This is the holder for the filters in a robot vacuum's dust bin. The owner pulls it out upward with two fingers, knocks it clean and pushes it back. We need 60,000 a year.

Datum: centre of its front face, which meets the dusty air; z runs rearward, in mm. In the bin it has a room 84.2 wide and 48.3 high, from the bin's floor to a rib under its lid. Two guides, whose lips reach 3 in front of its side edges, stop it 0.1 ahead of z 0. Owing to their draft this gap grows to almost 0.6 at the top.

Behind it the bin's wall slopes by 3° and carries a foam seal. Squeezed as intended, the seal's face is at z 15.8 at the bottom and 18.3 at the top.

It holds a mesh 0.3 thick, a foam of 4 and a pleated filter of 10, stacked in that order. The mesh is glued to the grid; the pleated filter, 82 x 46, is pressed in and keeps the foam in place. A clogged filter may see 2,000 Pa.

The frame is an open box, 84 x 48 mm, injection moulded in ABS, with a grid at the front and the filters stacked behind it. Grid and filters need 1.5 + 0.3 + 4 + 10 = 15.8 mm, which is just the depth at the bottom. The air pushes the filters away from the grid; the pleated one is about 1 mm larger each way than the box is inside, 81 x 45 mm, and grips its walls.

The rear rim is cut at 3° to match the wall. As the frame goes down it wedges onto the foam, so the seal is squeezed only toward the end and is not rubbed all the way down. When the filter clogs, 2,000 Pa on 84 x 48 mm adds 8 N in the same direction.

The grid has three windows of 23 x 40 mm between 3 mm bars, enough to carry the mesh without hiding much of it. The walls are 1.2 to 1.5 mm thick, with draft.

Two small ramps near the top, 0.48 mm high, take up the play that the guides leave there. A tab 24 mm wide and 10 mm long gives the fingers a hold.

The model, in build123d:

```python
"""Filter frame. z runs from its grid to its slanted rim, which wedges onto the seal on the bin's rear wall."""

import math
from build123d import *

WALL = 2.5
THIN = 2
DRAFT = 1  # degrees
FLOOR_Z = 11
FLOOR_TOP = FLOOR_Z + WALL
BIN_X = (-74.8, 22.8)
BIN_TOP = 65
BIN_DRAFT = 3
GASKET_GAP = 2.1
FILTER_X = -52.3
FILTER_WIDE = 84
FILTER_WALL = 1.5
FILTER_TOP, FILTER_TAB = 63.5, (24, 10)
CUT = Mode.SUBTRACT


def slope(degrees):
    return math.tan(math.radians(degrees))


def oblong(x0, x1, y0, y1, r=0):
    with BuildSketch() as s:
        with Locations(((x0 + x1) / 2, (y0 + y1) / 2)):
            RectangleRounded(abs(x1 - x0), abs(y1 - y0), r) if r else Rectangle(abs(x1 - x0), abs(y1 - y0))
    return s.sketch


def centred(long, wide, r=0, at=(0, 0)):
    return oblong(at[0] - long / 2, at[0] + long / 2, at[1] - wide / 2, at[1] + wide / 2, r)


def figure(points):
    """A polygon; a third number rounds that corner."""
    with BuildSketch() as s:
        clockwise = sum(a[0] * b[1] - a[1] * b[0] for a, b in zip(points, [*points[1:], points[0]])) < 0
        Polygon(*[p[:2] for p in (points[::-1] if clockwise else points)], align=None)
        for x, y, r in (p for p in points if len(p) == 3):
            fillet(s.vertices().sort_by_distance((x, y, 0))[0], r)
    return s.sketch


def drafted(outline, z0, z1, draft=DRAFT):
    """The outline at z0, extruded to z1 and narrowing on its way."""
    with BuildPart() as p:
        extrude(outline, abs(z1 - z0), taper=draft)
        if z1 < z0:
            mirror(about=Plane.XY, mode=Mode.REPLACE)
    return p.part.moved(Location((0, 0, z0)))


def along_x(outline, x0, x1, draft=0):
    """A (y, z) outline extruded from x0 to x1."""
    return drafted(outline, x0, x1, draft).moved(Plane.YZ.location)


def pad(outline, z0, z1, draft=DRAFT):
    add(drafted(outline, z0, z1, draft))


def pocket(outline, z0, z1, draft=DRAFT):
    add(drafted(outline, z0, z1, draft), mode=CUT)


def bin_face(way, z):
    """x of the bin's front (way 1) or rear (way -1) wall at height z, in the robot's axes: x forward, z up from the ground."""
    return BIN_X[way > 0] - way * (BIN_TOP - z) * slope(BIN_DRAFT)


def filter_size(inset=0):
    return FILTER_WIDE - 2 * inset, FILTER_TOP - FLOOR_TOP - THIN - 2 * inset


wide, high = filter_size()
deep = [FILTER_X - bin_face(-1, z) - THIN - GASKET_GAP for z in (FLOOR_TOP + THIN, FILTER_TOP)]
with BuildPart() as frame:
    pad(centred(wide, high, 1.5), 0, deep[1] + 1, 0.55)
    pocket(centred(*filter_size(FILTER_WALL - 0.15), 0.6), deep[1] + 1, FILTER_WALL, 0.55)
    add(along_x(figure([(-high, deep[0] - (deep[1] - deep[0]) / 2), (high, deep[1] + (deep[1] - deep[0]) / 2), (high, 30), (-high, 30)]), -wide, wide), mode=CUT)
    with GridLocations(wide / 3 - 2, 1, 3, 1):
        pocket(centred(wide / 3 - 5, high - 8, 2), 0, FILTER_WALL, 0)
    with GridLocations(wide - 3, 1, 2, 1):  # two ramps take up the draft of the guides
        add(along_x(figure([(high / 2 - 18, 0), (high / 2 - 8, -0.48), (high / 2 - 4, -0.48), (high / 2 - 3, 0)]), -0.9, 0.9))
    pad(centred(FILTER_TAB[0], 1.6, 0.5, (0, high / 2 - 0.8)), 0, -FILTER_TAB[1], 0.55)  # pull tab

result = frame.part
```
